- A floating deck is locked for road transport by four of these, turned by hand. In use the deck must float 1.5 mm every way without touching them; beyond that they catch it.
- Datum: top face and axis of a steel post, 55 mm square, on the fixed plate below. The post has an M24 x 1.5 thread, 24 mm deep.
- A stud with a 16 mm shank rises from the post along the axis, through the jack.
- A steel block on the deck has its underside 16 mm above the datum while the deck floats. A slot in it, 19 mm wide and with a 2 x 45° chamfer at its mouth, goes round the stud and is open toward the middle of the deck. Two jacks stand at each end of the deck, and the slots at one end face those at the other.
- Locking: the jack rises 1.5 mm to the block, then lifts the deck 1.5 mm more, against the stud's head.
- Load a jack: 770 × 9.81 / 4 = 1.9 kN down, and on the road as much sideways across the slots. Along the slots only two jacks hold the deck each way: 770 × 9.81 / 2 = 3.8 kN.
- Clean room; the thread is greased. 100 a year.

The jack is a hollow screw round the stud. Its 16.5 mm bore clears the shank by 0.25 mm all round.

The head is 33 mm across and 14.5 mm high, so screwed down it leaves the 1.5 mm of float below the block. A 45° nose, 2 mm high, matches the chamfer in the block's slot. Lowered, it keeps 1.5 mm sideways as well; raised, it centres the block and takes the side load, which a flat face would leave to friction.

One turn brings the jack to the block and a second lifts the deck. A 3 mm relief under the head lets it seat flat on the post, and after both turns all of the thread is still engaged. The relief is the weakest section. With the larger side load, 18.5 mm above the post, it sees 1,900/153 + 3,800 × 18.5/652 = 120 N/mm², still below 303's yield of 190 N/mm².

Two 5 mm holes in the rim take a hook spanner.

All of this is round, so it is turned from bar. 303 cuts well and needs no plating, which would wear off a working thread and shed particles.

The model, in build123d:

```python
"""Lock jack. Screwed up for transport, its nose centres the block and lifts it against the stud's head. Screwed down on the post, it limits the deck's fall."""

import math
from build123d import *

CUT = Mode.SUBTRACT


def circle(r, angles, z=0):
    return [(r * math.cos(math.radians(a)), r * math.sin(math.radians(a)), z) for a in angles]


DECK_GAP = 126
LOCK_POST_H = 75
LOCK_BLOCK_H = 35
FLOAT = 1.5
JACK_D, JACK_H, JACK_BEVEL = 33, DECK_GAP - LOCK_POST_H - LOCK_BLOCK_H - FLOAT, 2
JACK_M = 24
JACK_SHANK = 21
JACK_NECK = 21.6
JACK_RELIEF = 3
JACK_NOSE = 2
JACK_BORE = 16.5
STUD_D = 16
LOCK_SLOT = STUD_D + 2 * FLOAT
TOMMY_ANGLES, TOMMY_Z, TOMMY_D, TOMMY_DEPTH = (45, 225), 6, 5, 5  # for a hook spanner with pin, DIN 1810 B


def facing(point, way):
    return Plane(origin=point, z_dir=way).location


def bosses(points, way, d, length, mode=Mode.ADD):
    with Locations(*[facing(p, way) for p in points]):
        Cylinder(d / 2, length, align=(Align.CENTER, Align.CENTER, Align.MIN), mode=mode)


def holes(points, way, d, depth):
    bosses(points, way, d, depth, CUT)


def outline(*corners):
    """A sketch through (u, v) or (u, v, radius)."""
    turn = sum(a[0] * b[1] - b[0] * a[1] for a, b in zip(corners, corners[1:] + corners[:1]))
    with BuildSketch() as s:
        Polygon(*[c[:2] for c in corners][::1 if turn > 0 else -1], align=None)
        for u, v, r in (c for c in corners if len(c) == 3):
            fillet(s.vertices().sort_by_distance((u, v, 0))[0], r)
    return s.sketch


def turned(*corners, mode=Mode.ADD):
    """Revolves (r, z) about z."""
    revolve(Plane.XZ * outline(*corners), Axis.Z, mode=mode)


r, m, bore, nose = JACK_D / 2, JACK_M / 2, JACK_BORE / 2, LOCK_SLOT / 2
with BuildPart() as p:
    turned((bore, -JACK_SHANK), (m - 1, -JACK_SHANK), (m, 1 - JACK_SHANK), (m, -JACK_RELIEF), (JACK_NECK / 2, -JACK_RELIEF), (JACK_NECK / 2, 0), (r - 1, 0), (r, 1),
           (r, JACK_H - JACK_BEVEL), (r - JACK_BEVEL, JACK_H), (nose + JACK_NOSE, JACK_H), (nose, JACK_H + JACK_NOSE), (bore, JACK_H + JACK_NOSE))
    for way in circle(1, TOMMY_ANGLES):
        holes([(r * way[0], r * way[1], TOMMY_Z)], -Vector(way), TOMMY_D, TOMMY_DEPTH)

result = p.part
```
